Where the ram of a hydraulic jack leaves its cylinder, it needs a guide that also ends its travel. The ram is ground to 50 mm and slides 151 mm. Heights count from a shoulder inside the cylinder: an M60x1.5 thread runs from 3 to 12.5 mm, the mouth above it is 60.5 mm wide, and the rim lies at 24 mm. Below the shoulder the bore narrows from 57.5 to 56 mm within 3 mm, and at the shoulder a 55.9 mm piston comes up against the guide; a spill hole starts to relieve the oil 1 mm earlier. The guide holds a 50 x 2.5 mm O-ring that wipes mud off the ram. It must come out for a change of seals. We need 60,000 a year.

The ram rubs here with little oil, so the bush is ductile iron, whose graphite helps it to slide. It is turned from cored bar, with bore, thread and groove in one chucking, so that the ram runs true to the cylinder.

The bore is 50.1 mm, which gives 0.1 mm of play. At 21 mm long the bush uses most of the mouth's depth for guidance and still lies 3 mm below the rim. The M60x1.5 thread covers its lower 14 mm.

The wiper's groove is 54.1 mm across and 3.1 mm wide. It leaves 2.05 mm for a 2.5 mm cord, a squeeze of 18%. Two notches in the top, 4 mm wide and 2 mm deep, take a tube spanner. Chamfers of 0.5 mm at both ends of the bore keep its edges off the ram.

The part in OpenSCAD (millimetres):

```openscad
// Guide bush.

$fn = 96;
eps = 0.01;

BREAK = 0.5;  // chamfer at both ends of the bore
RAM_D = 50;
BUSH_D = 60;
BUSH_L = 21;
BUSH_PLAY = 0.1;
BUSH_CHAMFER = 0.75;
SPANNER_W = 4;
SPANNER_DEPTH = 2;
WIPER_GROOVE_D = 54.1;
WIPER_GROOVE_W = 3.1;
WIPER_Z = 16;

module blank() {
    bore_r = (RAM_D + BUSH_PLAY) / 2;
    outer_r = BUSH_D / 2;

    rotate_extrude()
        polygon([
            [bore_r + BREAK, 0],
            [outer_r - BUSH_CHAMFER, 0],
            [outer_r, BUSH_CHAMFER],
            [outer_r, BUSH_L],
            [bore_r + BREAK, BUSH_L],
            [bore_r, BUSH_L - BREAK],
            [bore_r, BREAK]
        ]);
}

module wiper_groove() {
    translate([0, 0, WIPER_Z])
        cylinder(h = WIPER_GROOVE_W, d = WIPER_GROOVE_D, center = true);
}

// slots for a tube spanner
module slots() {
    translate([-BUSH_D, -SPANNER_W / 2, BUSH_L - SPANNER_DEPTH])
        cube([2 * BUSH_D, SPANNER_W, SPANNER_DEPTH + eps]);
}

module bush() {
    difference() {
        blank();
        wiper_groove();
        slots();
    }
}

bush();
```
